In the welded stand under a palletizing robot, two of these span the 1,208.8 mm between the facing sides of two parallel beams, which are square steel tube, 203.2 mm deep with 6.35 mm walls. They carry the robot's mounting plate, which covers the middle 800 mm of their length, its underside level with the tops of all the beams; their centre lines are 606.8 mm apart. When the robot stops hard with its arm stretched out, one of them takes 52 kN at mid-span and some twist, and may sag by 0.5 mm at most; the stand is painted and used indoors, and 600 pieces are needed a year.

Sag and twist decide this piece, so I want a closed section. An I-beam of the same depth would bend as little but twist far more. The neighbours are 203.2 mm square tube with a 6.35 mm wall, and the same tube brings the top level with theirs without packing and keeps the stand to one stock size.

As a simply supported beam it sees 52,000 x 1,209 / 4 = 15.7 kN m. With a section modulus of about 308,000 mm³ that is 51 MPa, low for S235. The sag is 0.29 mm from bending and, since the beam is short for its depth, about 0.08 mm more from shear in its side walls: 0.37 mm in all, within the 0.5 allowed.

It is sawn square to 1,208.8 mm and welded between the two beams. It needs no bolt holes, since the plate is welded on top. But the welds round its ends seal the tube, and without a vent hot air would blow through the last of the seam. So it has a 5 mm hole through one side wall, at mid-depth and 100 mm from an end. That leaves one saw cut per end and one drilled hole.

The model, in FreeCAD:

```python
"""Cross beam, drawn standing on one end: its length runs up from z = 0."""

import FreeCAD as App
import Part
from FreeCAD import Vector

TUBE, TUBE_WALL, TUBE_R = 203.2, 6.35, 12.7
PEDESTAL_X = 706
VENT_D, VENT_Z = 5, 100  # the vent's diameter, and its distance from an end


def oblong(x0, x1, y0, y1, r, length):
    """A bar standing on z = 0, with its four upright edges rounded."""
    bar = Part.makeBox(x1 - x0, y1 - y0, length, Vector(x0, y0, 0))
    return bar.makeFillet(r, [e for e in bar.Edges if abs(e.CenterOfMass.z - length / 2) < 0.001])


w = TUBE
h = TUBE
wall = TUBE_WALL
r = TUBE_R
length = 2 * PEDESTAL_X - TUBE


def vent():
    """Through one side wall at mid-depth; it lets out the air that the closing weld heats."""
    depth = wall + 1
    return Part.makeCylinder(VENT_D / 2, depth + 0.5, Vector(0, h / 2 - depth, VENT_Z), Vector(0, 1, 0))


outer = oblong(-w / 2, w / 2, -h / 2, h / 2, r, length)
inner = oblong(wall - w / 2, w / 2 - wall, wall - h / 2, h / 2 - wall, r - wall, length)

result = outer.cut(inner).cut(vent())
Part.show(result)
```
